- The football-patterned panel that guides four push keys on top of a toy robot.
- Datum: heights from the floor, x and y from the panel's axis.
- It shows through a 59.2 mm hole in a floor whose underside is at z 67. Three bosses, 5.6 mm across at their ends and 5.8 mm at the floor, pass it at 37 mm radius (0°, 120°, 240°); a circuit board is screwed to their ends at z 56.5.
- Seams meet at (24.4, 0), (−19, ±6.7), (−7.7, ±13.9), (3.1, ±7.1), (16.2, ±12.1), (16.3, ±21.1), (5.8, ±27.3) and (−6.4, ±24.3). They bound three hexagonal keys and a pentagonal one.
- Key sides lie 0.8 mm inside the seams at the foot and draft inward toward the top. A flange 0.6 mm wider, but cut off at 27.25 mm from the axis, has its top at z 65.1. Key tops follow a sphere of 120.7 mm radius with its crown at z 72.9. Travel is 0.5 mm.
- Keys mustn't fall out, jam or rattle loose in a parcel.
- 100,000 a year.

Moulded ABS suits a visible part with four close-fitting guides. Its surface is a sphere of 120 mm radius with the crown at z 72.2, 0.7 mm under the key tops. A key pressed by 0.5 mm therefore still stands 0.2 mm proud and can't catch a finger.

The openings narrow downward while the keys narrow upward. The gap is about 0.2 mm at the foot, where it guides, and widens toward the surface. The guides reach down to z 65.5, so each flange has 0.4 mm of lift and then stops.

The panel needs no screws of its own. A skirt stands on the board at z 56.5, and three ears, 1.5 mm thick, reach under the floor around the bosses. Once the board is screwed to the bosses, skirt and ears are held between it and the floor. The mould parts under those ears. Shallow grooves, 0.6 mm wide, carry the seams on to the edge.

CAD program (CadQuery, mm):

```python
"""Dome."""

import math
import cadquery as cq

WALL = 2
DRAFT, RIB_DRAFT = 1, 0.6
PLAY = 0.2  # between mouldings that slide or nest
BOSS = 5.6
TOP_Z = 79
WELL_Z = 69
DOME_R, DOME_TOP, BALL_R, DOME_WALL = 29.4, 72.2, 120, 1.8
SEAM_FRONT, SEAM_SIDE, SEAM_MID, SEAM_BACK, SEAM_TIP = (-19, 6.7), (-7.7, 13.9), (3.1, 7.1), (16.2, 12.1), (24.4, 0)
SEAM_OUTER = [(16.3, 21.1), (5.8, 27.3), (-6.4, 24.3)]
GROOVES = [(SEAM_FRONT, 126), (SEAM_OUTER[0], 20), (SEAM_OUTER[2], 160)]  # start and heading
KEY_GAP = 1.6
KEY_SEAT_Z = 65.5
KEY_AT = {"slow": (4.7, 17.6), "medium": (-7.8, 0), "fast": (4.7, -17.6), "power": (12.4, 0)}
KEY_BOARD_Z = 56.5
KEY_SCREWS = [(37 * math.cos(math.radians(a)), 37 * math.sin(math.radians(a))) for a in (0, 120, 240)]


def slope(angle):
    return math.tan(math.radians(angle))


def mirrored(points):
    return [(x, -y) for x, y in reversed(points)]


def tapered(points, grow, z0, z1, angle=DRAFT):
    """The polygon, its edges moved outward by grow, extruded from height z0 down to z1, narrowing on its way by the draft angle."""
    return (
        cq.Workplane("XY")
        .polyline(points)
        .close()
        .offset2D(grow, "intersection")
        .extrude(z0 - z1, taper=angle)
        .mirror("XY")
        .translate((0, 0, z0))
    )


def post(d, root, tip, angle=RIB_DRAFT):
    """A drafted round post, or the pin that cores a hole, of diameter d at its tip."""
    height = abs(tip - root)
    return cq.Workplane(
        obj=cq.Solid.makeCone(
            d / 2 + height * slope(angle), d / 2, height, cq.Vector(0, 0, root), cq.Vector(0, 0, math.copysign(1, tip - root))
        )
    )


def ball(top):
    """The cap of the football, with its crown at height top; all such caps share one centre."""
    radius = BALL_R + top - DOME_TOP
    return cq.Workplane(cq.Plane((0, 0, top - radius), (0, 0, -1), (1, 0, 0))).sphere(radius)


def panel(key):
    """The corners of a key's panel on the football."""
    side = [SEAM_SIDE, SEAM_MID, SEAM_BACK, *SEAM_OUTER]
    front, back = [SEAM_MID, SEAM_SIDE, SEAM_FRONT], [SEAM_BACK, SEAM_MID]
    return {"slow": side, "fast": mirrored(side), "medium": front + mirrored(front), "power": [SEAM_TIP, *back, *mirrored(back)]}[key]


under, inner = WELL_Z - WALL, DOME_R - DOME_WALL

room = (
    post(2 * inner, KEY_BOARD_Z, KEY_SEAT_Z - 2, DRAFT)
    .union(post(2 * inner - 0.6, KEY_SEAT_Z - 2, DOME_TOP, DRAFT))
    .intersect(ball(DOME_TOP - DOME_WALL))
)
for key in KEY_AT:  # the guides of the outer keys run into the dome's wall
    corners = [(x, y + math.copysign(1.6, y) * (math.hypot(x, y) > inner - 1.5)) for x, y in panel(key)]
    room = room.cut(tapered(corners, 0.85, DOME_TOP, KEY_SEAT_Z))

dome = (
    post(2 * DOME_R - 0.4, KEY_SEAT_Z, DOME_TOP + 1)
    .intersect(ball(DOME_TOP))
    .edges(">Z")
    .fillet(1.5)
    .union(post(2 * DOME_R - 0.2, KEY_SEAT_Z, KEY_BOARD_Z))
)

# three ears lie under the well's floor, round its screw bosses
ears = (
    cq.Workplane("XY", origin=(0, 0, KEY_SEAT_Z))
    .polarArray(KEY_SCREWS[0][0] - 4, 0, 360, 3)
    .slot2D(8 + 9, 9)
    .extrude(under - KEY_SEAT_Z)
)
screw_bosses = (
    cq.Workplane("XY", origin=(0, 0, KEY_SEAT_Z - 1))
    .pushPoints(KEY_SCREWS)
    .circle(BOSS / 2 + PLAY)
    .extrude(under - KEY_SEAT_Z + 2)
)
dome = dome.union(ears.cut(screw_bosses)).cut(room)

for key in KEY_AT:
    dome = dome.cut(tapered(panel(key), PLAY + 0.1 - KEY_GAP / 2, DOME_TOP + 1, KEY_SEAT_Z, RIB_DRAFT))

runs = [(SEAM_TIP, 0)] + [((x, side * y), side * heading) for (x, y), heading in GROOVES for side in (-1, 1)]
for (x, y), heading in runs:
    seam = (
        cq.Workplane("XY")
        .box(15, 0.6, TOP_Z - KEY_SEAT_Z, centered=(False, True, False))
        .translate((-1, 0, KEY_SEAT_Z))
        .rotate((0, 0, 0), (0, 0, 1), heading)
        .translate((x, y, 0))
        .cut(ball(DOME_TOP - 0.35))
    )
    dome = dome.cut(seam)

result = dome
```
